- Covers the chains at one end of a powered roller deck, so that fingers can't reach them.
- Datum: underside of the deck beam, z up; x from the vehicle's middle.
- Two rollers pass through at x 342.9 and 571.5, axles at z 65. Their necks are 50 mm in diameter and turn.
- A 4 mm thick steel sill, z 0 to 38, runs behind it from x 280.6 to 633 and can carry it. The rollers widen from their necks to 80 mm at 8 mm in front of the sill's face, and the chains run at least 23.7 mm behind that face.
- Neighbours: a motor bracket ends at x 278.6, a side tie starts at x 635, and the beam's top flange is at z 110.
- The flange's edge guides pallets and stands 4 mm proud of the sill's face. Pallets must not touch the guard.
- It must come off with the rollers in place. 60 a year.

The rollers stay in when the guard comes off, so it has to be a comb: two slots, open at the bottom, that drop over the necks from above. The flange overhangs the guard, so with its screws out it first comes 4.5 mm toward the rollers, 1 mm short of their ends, and then lifts. I laser-cut it from 2.5 mm DC01 and powder coat it. There are no bends.

On the sill's face that thickness stays 1.5 mm behind the flange's edge, out of the pallet's way. The slots are 54 mm wide, 2 mm clear of the necks at the top and sides. Below each neck the sill closes the slot to within 2 mm, but the corners to the left and right of that point stay open, wide enough for an 11 mm rod. The rollers' 80 mm ends cover these corners. They stand 5.5 mm from the guard, but 8 mm from the sill where the slots run open to the bottom, and a finger can come up there. For a slot 8 mm wide ISO 13857 asks for 20 mm, and the chains run 23.7 mm behind the sill's face.

The outline leaves 2 mm to the motor bracket, the side tie and the flange. That is enough for paint and welding errors, and too little for a finger. Above the slots 16 mm of sheet remains, which keeps the comb in one piece. Two M4 screws into the sill, between the rollers, hold it.

CAD program (CadQuery, mm):

```python
"""Short chain guard."""

import cadquery as cq

TUBE_W = 40
DECK_W = 1350
BEAM_Z = 605
BEAM_TOP = 720
BEAM_T = 5
GUARD_GAP = 2
COMB_T = 2.5
COMB_SCREW_Z = 625
GUARD_TOP = BEAM_TOP - BEAM_T - GUARD_GAP  # guards and brackets close the beam up to its flange, behind the edge that guides the pallet (ISO 13857)
MOTOR_BAY = 104
CHAIN_PITCH = 12.7
ROLLER_PITCH = 18 * CHAIN_PITCH
ROLLER_Z = 670
ROLLER_X = [(k - 2.5) * ROLLER_PITCH for k in range(6)]
DECK_MOTOR_X = ROLLER_PITCH  # between rollers 4 and 5, which leaves the traction motor and its brake open from above
NECK_D = 50
TIE_X = DECK_W / 2 - TUBE_W / 2
CLEAR = {3: 3.4, 4: 4.5, 5: 5.5, 6: 6.6, 8: 9, 10: 11, 12: 13.5}  # ISO 273 clearance holes
SIDES = (-1, 1)

STOP_FACE_X = TIE_X - TUBE_W / 2
SHORT_GUARD = (DECK_MOTOR_X + MOTOR_BAY / 2, STOP_FACE_X - GUARD_GAP)
COMB_SCREW_X = {SHORT_GUARD: [2 * ROLLER_PITCH + s * 55 for s in SIDES]}


def chain_guard(span):
    """Closes the front beam on one side of the motor: a comb over the rollers' necks. Its y = 0 is the beam's underside."""
    t, axles, slot = COMB_T, ROLLER_Z - BEAM_Z, NECK_D + 2 * GUARD_GAP
    bottom, top = BEAM_T + GUARD_GAP, GUARD_TOP - BEAM_Z
    rollers = [x for x in ROLLER_X if span[0] < x < span[1]]

    plate = (
        cq.Workplane("XY")
        .box(span[1] - span[0], top - bottom, t, centered=False)
        .edges("|Z")
        .fillet(3)
        .translate((span[0], bottom, 0))
    )
    necks = cq.Workplane("XY").pushPoints([(x, axles) for x in rollers]).circle(slot / 2).extrude(t)
    entries = cq.Workplane("XY").pushPoints([(x, axles / 2) for x in rollers]).rect(slot, axles).extrude(t)
    screws = (
        cq.Workplane("XY")
        .pushPoints([(x, COMB_SCREW_Z - BEAM_Z) for x in COMB_SCREW_X[span]])
        .circle(CLEAR[4] / 2)
        .extrude(t)
    )
    return plate.cut(necks).cut(entries).cut(screws)


result = chain_guard(SHORT_GUARD)
```
